- Joins a prosthetic hand's frame to its wrist plug. Datum: plug's end; z up, y toward the palm.
- Plug: 40 mm spigot from z 15.4 to 21.5. At z 18.5 it has a groove 3.2 mm wide, 38.6 mm across, with one 3.1 mm radial hole, 39.5° from the middle of the back toward +x. Below it the plug is 44 mm across.
- Frame: flat foot at z 26, M3 threads at x, y (±12.8, −9.1) and (−12.8, 9.1), 2.5 mm dowels at (−15, 0) and (17.2, −5.2).
- A 10 mm motor at (3.3, 5.9) reaches down through it to z 15.6; leads pass too.
- A 6 mm spring at (0, −14.5) pushes up with 100 N, its end at z 24.5.
- Above z 22.9 the hand's covers leave a 45.1 mm hole.
- 4 N m of twist, 2 N m of bending. 200 a year, light.

A ring with a lid does the job: the bore takes the plug and the lid meets the frame. It is turned from 7075-T6 aluminium, which is light and holds threads.

The band is 49 mm across, so 4.5 mm of wall is left for eight radial M3 set screws. Seven bear in the plug's groove. The eighth is longer and enters the plug's hole, which carries the twist positively: 4 N m / 20 mm = 200 N, about 45 MPa in the screw.

Above the band the neck is 44.5 mm across and fits inside the covers. The lid is 3 mm thick, countersunk from below so that the frame screws don't stand into the plug. Its 24 mm hole clears the motor by 0.2 mm. A pocket 1.5 mm deep seats the spring.

Six 6 mm windows lighten the lid. The band has four notches, with rounded corners, and four small holes for a pin spanner.

The part in build123d (millimetres):

```python
"""Wrist collar."""

from collections import namedtuple
from math import cos, radians, sin, tan
from build123d import *

PRESS = 0.02
END_PLAY = 0.1
DOWEL_D = 2.5
LEAD_IN, RUN_ON, DRILL_POINT = 0.3, 0.9, 140
CORNER = 1.7
PLUG_SPIGOT = 40
GUARD_ANGLE = 270
GUARD_CIRCLE = 14.5
SPRING_D = 6
SPRING_POCKET = 1.5
COLLAR_D, NECK_D, COLLAR_FROM, BAND_TO, COLLAR_TO, COLLAR_LID, COLLAR_HOLE, COLLAR_CHAMFER = 49, 44.5, 15.4, 22.6, 26, 3, 24, 1.2
NOTCH_W, NOTCH_PHASE, BAND_ROUND, SET_SCREW_Z, SPANNER_HOLE = 5.8, 17, 2, 18.5, 1.8
COLLAR_SCREW = 3
COLLAR_SCREW_L = 5
FOOT_SCREWS, FOOT_DOWELS = ((-12.8, -9.1), (12.8, -9.1), (-12.8, 9.1)), ((-15, 0), (17.2, -5.2))
LID_WINDOW, LID_WINDOWS = 6, ((-7.2, -14.8), (7.2, -14.8), (-7.2, 14.8), (0, 16.5), (7.2, 14.8), (13, 10.2))  # to save weight
FOOT_HOLE, FOOT_HEAD = 3.4, 6.72  # for ISO 10642 M3


def polar(radius, angle, about=(0, 0)):
    return about[0] + radius * cos(radians(angle)), about[1] + radius * sin(radians(angle))


Z = Vector(0, 0, 1)
PITCH = {2: 0.4, 2.5: 0.45, 3: 0.5, 5: 0.8}
Drilling = namedtuple("Drilling", "kind d at way depth blind", defaults=[False])  # kind: drill, ream, tap; with a flat floor: flat (drilled), seat (reamed)
BASE = (Align.CENTER, Align.CENTER, Align.MIN)


def pilot_d(hole):
    return round(hole.d - {"ream": 0.2, "seat": 0.2, "tap": PITCH.get(hole.d)}.get(hole.kind, 0), 1 if hole.kind == "ream" else 2)


def drill(holes):
    """Cuts holes in the piece being built. Reamed mouths have a lead-in; under a blind thread or seat the drill runs on."""
    for h in holes:
        r, pilot, deep = h.d / 2, pilot_d(h) / 2, h.depth + RUN_ON
        mouth = [(r + LEAD_IN, 0), (r, LEAD_IN)] if h.kind in ("ream", "seat") else [(r, 0)]
        end = [(pilot, h.depth), (pilot, deep), (0, deep + pilot / tan(radians(DRILL_POINT / 2)))] if h.blind else [(0, h.depth)]
        add(turned([(0, 0), *mouth, (r, h.depth), *end]).moved(Plane(h.at, z_dir=h.way).location), mode=Mode.SUBTRACT)


def turned(profile):
    """A body of revolution about z from (radius, z) corners."""
    with BuildPart() as body:
        with BuildSketch(Plane.XZ):
            Polygon(*profile, align=None)
        revolve(axis=Axis.Z)
    return body.part


def radial(radius, angle, z):
    """A place on the wrist, by its angle from the middle of the back; its z axis points outward."""
    return Plane((*polar(radius, angle - 90), z), z_dir=(*polar(1, angle - 90), 0))


NOTCH_ANGLES = [NOTCH_PHASE + 90 * k for k in range(4)]
SET_SCREW_ANGLES = [NOTCH_PHASE + 22.5 + 45 * k for k in range(8)]
COLLAR_HOLES = [Drilling(kind, d, place.origin, -place.z_dir, depth, kind == "drill") for kind, d, depth, angles in
                (("tap", COLLAR_SCREW, COLLAR_SCREW_L, SET_SCREW_ANGLES), ("drill", SPANNER_HOLE, 1.6, [a + 45 for a in NOTCH_ANGLES]))
                for place in (radial(COLLAR_D / 2, a, SET_SCREW_Z) for a in angles)]
LID_Z = COLLAR_TO - COLLAR_LID
LID_HOLES = [Drilling("drill", d, (x, y, LID_Z), Z, COLLAR_LID) for d, places in ((DOWEL_D + END_PLAY, FOOT_DOWELS), (LID_WINDOW, LID_WINDOWS)) for x, y in places]
GUARD_AT = polar(GUARD_CIRCLE, GUARD_ANGLE)
SPRING_SEAT = Drilling("flat", SPRING_D + 2 * END_PLAY, (*GUARD_AT, LID_Z), Z, SPRING_POCKET)
COLLAR_BAND = [(COLLAR_D / 2 - COLLAR_CHAMFER, COLLAR_FROM), (COLLAR_D / 2, COLLAR_FROM + COLLAR_CHAMFER), (COLLAR_D / 2, BAND_TO)]
COLLAR_NECK = [(NECK_D / 2, COLLAR_TO), (NECK_D / 2, BAND_TO)]
COLLAR_INSIDE = [(PLUG_SPIGOT / 2 + LEAD_IN, COLLAR_FROM), (PLUG_SPIGOT / 2, COLLAR_FROM + LEAD_IN), (PLUG_SPIGOT / 2, LID_Z), (COLLAR_HOLE / 2, LID_Z), (COLLAR_HOLE / 2, COLLAR_TO)]
BAND_CORNERS = [Rot(0, 0, angle) * Pos(COLLAR_D / 2, side * (NOTCH_W / 2 - 1), COLLAR_FROM) for angle in NOTCH_ANGLES for side in (-1, 1)]

with BuildPart() as flare:  # rounds a corner of the band
    Cylinder(BAND_ROUND + 1, BAND_ROUND - END_PLAY, align=BASE)
    with BuildSketch(Plane.XZ), Locations((BAND_ROUND + 1, BAND_ROUND + PRESS)):
        Circle(BAND_ROUND)
    revolve(axis=Axis.Z, mode=Mode.SUBTRACT)
with BuildPart() as collar:
    add(turned([*COLLAR_BAND, *COLLAR_NECK[::-1], *COLLAR_INSIDE[::-1]]))
    with BuildSketch(), PolarLocations(NECK_D / 2 + 5, 4, NOTCH_PHASE):
        RectangleRounded(10 - END_PLAY, NOTCH_W, CORNER)
    extrude(amount=BAND_TO, mode=Mode.SUBTRACT)
    with Locations(*BAND_CORNERS):
        add(flare.part, mode=Mode.SUBTRACT)
    with Locations(*[Plane((x, y, LID_Z), z_dir=-Z) for x, y in FOOT_SCREWS]):
        CounterSinkHole(FOOT_HOLE / 2, FOOT_HEAD / 2, COLLAR_LID, 90)
    drill([*COLLAR_HOLES, *LID_HOLES, SPRING_SEAT])

result = collar.part
```
